- Small gear fixed on a gearbox's counter shaft. It takes the drive in top gear and passes it on in all forward gears.
- Datum: left face of its teeth; x to the right. Mating teeth: module 3, 16 mm wide.
- Two 56-tooth wheels mesh with it, each on a shaft 120 mm away. One slides across it from either side; the other slides in and out on the right. They shift at rest, and may meet tooth on tooth.
- Their tips pass 33 mm from this gear's axis.
- Shaft: 24-tooth involute spline of module 1.25, tips 32.5 mm.
- On the shaft, a circlip stands at x -14 and the next gear begins at x 16.
- Load: 38 N m when the tracks slip, 1.05 kN at the teeth; up to 2,870 rpm.
- Gear oil. 300 a year.

The shaft distance settles the teeth: 240 / 3 - 56 = 24. The gear is turned from bar of 16MnCr5, hobbed, and case hardened, which gives hard flanks over a tough core that stands the knocks of shifting.

Wheels arrive from both sides, so the tooth ends are pointed on both faces. A cone is cut into every gap, 3.3 mm deep in the middle, and lets a sliding tooth find its way in. It cuts the flanks up to 1.9 mm deep at each end. That leaves 12.2 mm of full tooth width. At 1.05 kN the root stress is still only about 1,050 / (12.2 x 3 x 0.34) = 84 MPa.

A hub on the left fills the space to the circlip and lengthens the spline from 16 to 30 mm, which keeps the gear square on its shaft. The hub is 43 mm in diameter. That leaves 5 mm of wall over the spline, and the sliding wheel passes over it with 11.5 mm to spare. The spline is broached right through.

CAD program (CadQuery, mm):

```python
"""Third wheel. z = 0 is the right face of its teeth, and z runs to the left, toward the hub: the brief's x is 16 - z."""

import math
import cadquery as cq


def polar(centre, radius, angle):
    return centre[0] + radius * math.cos(math.radians(angle)), centre[1] + radius * math.sin(math.radians(angle))


def heading(a, b):
    return math.degrees(math.atan2(b[1] - a[1], b[0] - a[0]))


def meeting(a, from_a, b, from_b):
    """The point at these distances from a and b, on the right of the line from a to b."""
    apart = math.dist(a, b)
    return polar(a, from_a, heading(a, b) - math.degrees(math.acos((from_a ** 2 + apart ** 2 - from_b ** 2) / (2 * from_a * apart))))


ORIGIN = (0, 0)
LEAD_IN = 0.5
SMALL_SPLINE = (1.25, 24)
SMALL_BORE = 27.5
SPLINE_PLAY, BACKLASH = 0.12, 0.2
AXLE = (0, 285)
MODULE = 3
FACE = 16
HUB_D, HUB_L = 43, 14
POINT_D, POINT_DEPTH = 11, 3.3  # a cone in each gap points the tooth ends that slide into mesh
FIRST, THIRD = (17, 63), (56, 24)  # teeth of driver and follower
FINAL = (17, 52)
CENTRES = MODULE * sum(FIRST) / 2
STEER = polar(AXLE, MODULE * sum(FINAL) / 2, 8)
SHUTTLE = polar(STEER, CENTRES, 0)
COUNTER = polar(SHUTTLE, CENTRES, 0)
LAYSHAFT = (372, 490)
INPUT = meeting(COUNTER, CENTRES, LAYSHAFT, CENTRES)


def flank(module, teeth, backlash, low, high, count):
    """(radius, half the tooth's angle) up a 20 degree involute flank."""
    pitch_r, pressure = module * teeth / 2, math.radians(20)
    base_r = pitch_r * math.cos(pressure)
    start = max(low, base_r)
    radii = [low] * (low < base_r) + [start + (high - start) * k / (count - 1) for k in range(count)]
    rolls = [math.acos(min(1, base_r / r)) for r in radii]
    return [(r, math.degrees((math.pi * module / 2 - backlash) / 2 / pitch_r + math.tan(pressure) - pressure - math.tan(a) + a)) for r, a in zip(radii, rolls)]


def tooth_gaps(module, teeth, backlash, face):
    """What the hob takes from a blank; a tooth stands on +x."""
    side = flank(module, teeth, backlash, module * (teeth / 2 - 1.25), module * (teeth / 2 + 1.03), 3)
    a = [polar(ORIGIN, r, angle) for r, angle in side]
    b = [polar(ORIGIN, r, 360 / teeth - angle) for r, angle in side]
    gap = (
        cq.Workplane("XY")
        .moveTo(*a[0])
        .lineTo(*a[1])
        .threePointArc(a[2], a[3])
        .lineTo(*polar(ORIGIN, side[-1][0] + module, 180 / teeth))
        .lineTo(*b[3])
        .threePointArc(b[2], b[1])
        .lineTo(*b[0])
        .close()
        .extrude(face)
        .val()
    )
    return cq.Workplane("XY").polarArray(0, 0, 360, teeth).eachpoint(lambda loc: gap.moved(loc), True)


def toothed(side, teeth, turn=0.0):
    return [polar(ORIGIN, r, turn + 360 * k / teeth + way * a) for k in range(teeth) for way in (-1, 1) for r, a in side[::-way]]


def spline_bore(module, teeth, turn=0.0):
    """The corners of the broached hole that takes a splined shaft."""
    return toothed(flank(module, teeth, -SPLINE_PLAY, module * (teeth / 2 - 1) + 0.1, module * (teeth / 2 + 1) + 0.1, 3), teeth, turn)


def tip(teeth):
    return MODULE * (teeth + 2)


def meshed(driver, turn, follower, teeth):
    """How far the follower stands turned when it meshes with a driver that stands at turn."""
    way = heading(driver, follower)
    return (way + 180 + (teeth[0] * (way - turn) - 180) / teeth[1]) % (360 / teeth[1])


TURN = meshed(INPUT, 0, COUNTER, THIRD)  # teeth against the splines
teeth = THIRD[1]

# the blank, with a lead-in on every outer corner
wheel = (
    cq.Workplane("XY")
    .circle(tip(teeth) / 2)
    .extrude(FACE)
    .edges("%CIRCLE")
    .chamfer(LEAD_IN)
    .faces(">Z")
    .workplane()
    .circle(HUB_D / 2)
    .extrude(HUB_L)
    .faces(">Z")
    .workplane()
    .hole(SMALL_BORE)
    .faces(">Z")
    .edges()
    .chamfer(LEAD_IN)
    .faces("<Z")
    .edges(cq.selectors.RadiusNthSelector(0))
    .chamfer(LEAD_IN)
)

wheel = wheel.cut(tooth_gaps(MODULE, teeth, BACKLASH, FACE))
wheel = wheel.cut(cq.Workplane("XY").polyline(spline_bore(*SMALL_SPLINE, TURN)).close().extrude(FACE + HUB_L))

# the tooth ends that slide into mesh
lower = cq.Solid.makeCone(POINT_D, 0, 2 * POINT_DEPTH, cq.Vector(0, 0, -POINT_DEPTH))
upper = cq.Solid.makeCone(0, POINT_D, 2 * POINT_DEPTH, cq.Vector(0, 0, FACE - POINT_DEPTH))
for cone in (lower, upper):
    for first in range(3):  # neighbouring cones overlap
        wheel = wheel.cut(
            cq.Workplane("XY")
            .polarArray(MODULE * teeth / 2, (180 + 360 * first) / teeth, 360, teeth // 3)
            .eachpoint(lambda loc: cone.moved(loc), True)
        )

result = wheel
```
